- Piston of a hand-worked liquid dispenser, 51 mm stroke, with no separate seal allowed. Leakage must stay at a few µL per stroke.
- It runs in a honed borosilicate cylinder, 15.8 mm bore and 87 mm long, standing on a flat floor. The floor is the datum, and the piston lands on it at the end of each push.
- A plastic holder above pulls and pushes it. The holder has a round room, 12.6 mm wide, from 107.9 to 111.0 mm above the floor. The 3 mm ledge under it has a 9.6 mm hole, entered from the side through a springy 8.4 mm throat.
- The holder may sit slightly off centre and must not steer the piston.
- Push up to 30 N, suction up to 20 N.
- Water, ethanol, bleach; 15 to 40 °C, autoclaved at 121 °C.
- 20,000 pieces yearly.

Without a seal, the fit itself must hold the liquid. The barrel is ground to 15.788 mm, 0.012 mm under the bore, and each piston is gauged and paired with a cylinder. Borosilicate glass matches the cylinder's expansion, so the gap survives the temperature range.

The blank is 16 mm tube with a 2.1 mm wall, closed and necked in the flame, annealed, then ground on the barrel, on the closed end with its lead-in, and on both faces of the head. The closed end is 3 mm thick and flat, because it strikes the floor at every dose. A 15° lead-in helps it into the bore.

The head is 12 mm wide and 3 mm thick, which leaves 0.3 mm a side and 0.1 mm endways in the holder's room. It can centre itself, yet little stroke is lost. The 9 mm neck snaps through the 8.4 mm throat. Its 5 mm bore leaves 44 mm² of glass, so 20 N of suction causes under 0.5 MPa.

At full stroke 36 mm of the piston is still in the cylinder. Less the 1.7 mm lead-ins on the piston's end and in the cylinder's mouth, 32.6 mm of close fit remains to seal and guide it.

The part in build123d (millimetres):

```python
"""Piston."""

from build123d import *

BORE = 15.8
FILM = 0.012  # liquid on the diameter; each piston is gauged and paired with its cylinder
PISTON_D = BORE - FILM
LEAD_IN, LEAD_IN_L = 0.45, 1.7  # 15 degrees, on the piston's end and the cylinder's mouth and foot
PISTON_L, PISTON_WALL, HEAD_D, HEAD_T, NECK_D, NECK_L, NECK_BORE = 111, 2, 12, 3, 9, 8, 5
PISTON_OUTSIDE = [(0, 0), (PISTON_D / 2 - LEAD_IN, 0), (PISTON_D / 2, LEAD_IN_L), (PISTON_D / 2, PISTON_L - NECK_L - 6), (NECK_D / 2, PISTON_L - NECK_L, 2), (NECK_D / 2, PISTON_L - HEAD_T, 0.3),
                  (HEAD_D / 2, PISTON_L - HEAD_T), (HEAD_D / 2, PISTON_L)]
PISTON_INSIDE = [(0, 3), (BORE / 2 - PISTON_WALL, 3, 2), (BORE / 2 - PISTON_WALL, PISTON_L - NECK_L - 6.5, 4), (NECK_BORE / 2, PISTON_L - NECK_L - 0.5, 4), (NECK_BORE / 2, PISTON_L)]


def profile(points, plane=Plane.XZ):
    """A closed outline; a third number rounds that corner."""
    with BuildSketch() as outline:
        Polygon(*[p[:2] for p in points], align=None)
        for x, y, radius in (p for p in points if len(p) == 3):
            fillet(outline.vertices().sort_by_distance((x, y, 0))[0], radius)
    return plane * outline.face()


with BuildPart() as piston:
    revolve(profile(PISTON_OUTSIDE + PISTON_INSIDE[::-1]), Axis.Z)

result = piston.part
```
